Three bimetal strips in a motor overload relay bend to the right when hot. This part collects their movement, so that any one of them can push a single trip strip.

Origin: right face of the middle strip, at its front edge, level with the guide grooves' floor; x right, y back, z up (mm).

- Strips' right faces at x -17, 0 and 17. Their tips fill y 0 to 4 and reach z 2.55; below z -4.35 they are 8 wide.
- Trip strip: left face at x 9.2, y 9.8 to 15.8, lower end at z -0.55. It resists with about 1 N.
- Guides: grooves 2.2 high in two walls 2 thick, centred on x -7.2 and 9.8, closed in front at y 4.3. They are roofed to y 8; behind that they are open above, and the right wall is cut away below too.
- Limits: x -23 to 25.6 over a travel of 4.8; y up to 17.6.
- Strips reach 185 °C. They are live, one on each phase, with up to 690 V between them.
- 100,000 pieces a year.

The comb bridges three live phases, so it must insulate. Contact with strips at 185 °C then settles the material: PPS-GF40. It keeps only about 40% of its stiffness there, but under 1 N the comb still gives by less than 0.01 mm. The part is a flat comb, 39 mm long and 1.5 mm thick, from a plain two-plate mould.

The spine starts at y 4.5, just behind the strips' tips. Three teeth, each 3.4 mm wide, reach forward from it and give every tip 3.5 mm of contact across its width. With 1 N on one tooth the bending stress is below 2 MPa, so strength doesn't govern.

Behind the spine a broad back ends in a face at x 9.2, which meets the trip strip over 5.5 mm. Chamfers on the teeth and on this face guide the strips into place at assembly.

At the narrow end of the drafted grooves about 0.4 mm of vertical play remains, so the comb slides without binding.

The part in CadQuery (millimetres):

```python
"""Shifter. The brief's origin lies at (-1.3, 28.5, 60.35) here; the axes point the same way."""

import cadquery as cq

PITCH = 17
POLES = (-PITCH, 0, PITCH)
STRIP_T = 1.2
STRIP_X = -1.9
SHIFTER_X = 19.5
SHIFTER_Y = (27.5, 45.8)
SHIFTER_Z = (60.7, 62.2)
SPINE_Y = (33, 37.8)
TOOTH_W = 3.4
LINK_AT = (4, 71)
LINK_L = 12.6
PIN_THROW = 0.8
LEVER_AT = (LINK_AT[0], LINK_AT[1] + LINK_L + PIN_THROW)
COMP_T = 0.35
COMP_X = 4.1

push, (y0, y1) = LEVER_AT[0] + COMP_X - COMP_T / 2, SHIFTER_Y
thickness = SHIFTER_Z[1] - SHIFTER_Z[0]
plane = cq.Workplane("XY", origin=(0, 0, SHIFTER_Z[0]))

shifter = (
    plane.polyline([
        (-SHIFTER_X, SPINE_Y[0]),
        (SHIFTER_X, SPINE_Y[0]),
        (SHIFTER_X, SPINE_Y[1]),
        (push, SPINE_Y[1]),
        (push, y1 - 2),
        (push - 2, y1),
        (-SHIFTER_X, y1),
    ])
    .close()
    .extrude(thickness)
)

tooth = (
    plane.polyline([(0, SPINE_Y[0]), (0, y0 + 1.5), (1.5, y0), (TOOTH_W, y0), (TOOTH_W, SPINE_Y[0])])
    .close()
    .extrude(thickness)
)
for x in POLES:
    shifter = shifter.union(tooth.translate((x + STRIP_X + STRIP_T / 2, 0, 0)))

result = shifter
```
